One person pushes, steers and lowers a 350 kg lift table by this handle, at the table's rear.

- It stands on two feet, each 12 mm thick, with a spigot on top, 27.6 mm in diameter, that goes 12 mm up into the leg. Their seats are 372 mm apart, 210 mm above the floor, and tilted so that the legs lean 7 degrees rearward.
- The top of the grip must be 850 to 1,100 mm above the floor.
- The deck's rear edge travels straight up 48 mm ahead of the feet, to above the grip. Hands must be well clear of it.
- To fit the parking bay, nothing may reach more than 370 mm behind the feet.
- A flat guard panel, 380 mm wide, is fixed across the front of both legs, from 183 to 493 mm up from the seats.
- A release lever is squeezed up against the grip from below, so the grip needs a straight stretch.
- Hardest push or pull: 500 N at the grip.
- Dry indoor use, bare hands. 2,000 a year.

A single hoop of bent tube makes both legs and the grip, with no joint where the hands go. It is 32 x 2 mm S235 tube, which is comfortable to hold.

The legs are highest loaded at the feet. A 500 N push acts 737 mm above the tube's ends, so each leg takes 184 Nm. With a section modulus of 1,331 mm³ that is 138 MPa, against a yield of 235 MPa.

The legs follow the 7 degree lean to about 560 mm from the seats, which keeps them straight behind the whole panel. Above that they lean back at 35 degrees. This puts the grip 227 mm behind the path of the deck's edge, so knuckles stay clear as the deck passes. The hoop reaches 211 mm behind the feet, and its top is 975 mm above the floor.

All bends have a 65 mm centre-line radius, about two tube diameters, so one bending tool makes them all and the tube doesn't flatten. Between the top bends 242 mm of the grip is straight. The handle is powder coated after welding.

The part in build123d (millimetres):

```python
"""Handle. The origin is midway between the seats of the feet, and z runs up along the legs, 7 degrees off plumb."""

from build123d import *

HANDLE_D, HANDLE_WALL, HANDLE_R, HANDLE_Y = 32, 2, 65, 186
LEG_L, LEG_LEAN, HOOP_L, HOOP_LEAN = 575, 7, 218, 35
FOOT_X = -48
FOOT_Z = 210
FOOT_H = 12


def both(place, *ys):
    """Near and far copy for each distance from the middle."""
    return [Pos(0, side * y, 0) * place for y in ys for side in (-1, 1)]


FOOT = Pos(FOOT_X, 0, FOOT_Z) * Rot(0, -LEG_LEAN, 0)
KNEE = FOOT * Pos(0, 0, LEG_L)
HOOP = KNEE * Rot(0, LEG_LEAN - HOOP_LEAN, 0) * Pos(0, 0, HOOP_L) * Plane.YZ.location


def within(frame, *places):
    """The origins of places, seen from a frame."""
    return [(frame.inverse() * place).position for place in places]


LEGS = [both(place, HANDLE_Y) for place in (FOOT * Pos(0, 0, FOOT_H), KNEE, HOOP)]
HANDLE_PATH = within(FOOT, *[near for near, _ in LEGS], *[far for _, far in reversed(LEGS)])
points = HANDLE_PATH
d = HANDLE_D
wall = HANDLE_WALL
radius = HANDLE_R

with BuildPart() as piece:
    with BuildLine() as path:
        FilletPolyline(*points, radius=radius)
    with BuildSketch(Plane(points[0], z_dir=points[1] - points[0])):
        Circle(d / 2)
        Circle(d / 2 - wall, mode=Mode.SUBTRACT)
    sweep(path=path.wire())

result = piece.part
```
